We need a small carrier for an encoder's read head, with a way to set its gap: 300 a year, in a dry, closed room.

The datums are the spindle's axis and the flat face of the plate behind the bearing. The plate has two M4 holes, 54 mm apart, on a line 86.8 mm from the axis. The encoder ring is 150 mm in diameter. The head is 36 mm long, 17.2 mm deep and 16.5 mm high, and must stand 5 mm off the plate with its reading face 0.8 mm from the ring. Two M3 screws, 18 mm apart and 11 mm behind that face, hold it from above.

A wall of 109 mm radius surrounds the room, and a turning flange of 74 mm radius passes beside the carrier. The gap must be adjustable by about 1 mm either way. The only load is the head's 18 g and its short lead.

The carrier has to be flat and exactly as thick as the head's height off the plate, with hardly any load. It is milled from flat 6061 bar, turned over and faced to 5 mm, so no shims are needed.

It measures 70 x 22 mm. The length puts the M4 screws 27 mm from the middle, where their washers clear the 36 mm head and can be reached with the head in place. The inner edge lines up with the head's reading face, 75.8 mm from the axis, so it clears the turning flange by 1.8 mm. The outer corners, rounded to 4 mm, stay inside the 109 mm wall.

Two slots point towards the axis and give 1 mm of travel each way. The fitter slides the whole carrier against a feeler and tightens it. The head's two M3 threads go right through the 5 mm.

The part in CadQuery (millimetres):

```python
"""Head bracket: z = 0 lies on the plate; x = 0 is 86.8 mm from the spindle's axis, which lies toward -x.

y_partition and y_head are the stations of plate and head along that axis; only their difference counts here.
"""

import cadquery as cq

M3_d = 3
M4_clear = 4.5

head_pitch = 18
y_partition = 175
y_head = 180
bracket_l, bracket_w, bracket_t, bracket_pitch, bracket_travel, bracket_r = 70, 22, y_head - y_partition, 54, 2, 4
bracket_spots = [(0, s * bracket_pitch / 2) for s in (-1, 1)]
head_spots = [(0, s * head_pitch / 2) for s in (-1, 1)]

bracket = (
    cq.Workplane("XY")
    .box(bracket_w, bracket_l, bracket_t, centered=(True, True, False))
    .edges("|Z")
    .fillet(bracket_r)
    .faces(">Z")
    .workplane(origin=(0, 0, bracket_t))
    .pushPoints(bracket_spots)
    .slot2D(bracket_travel + M4_clear, M4_clear)
    .cutThruAll()
    .faces(">Z")
    .workplane(origin=(0, 0, bracket_t))
    .pushPoints(head_spots)
    .hole(M3_d)
)

result = bracket
```
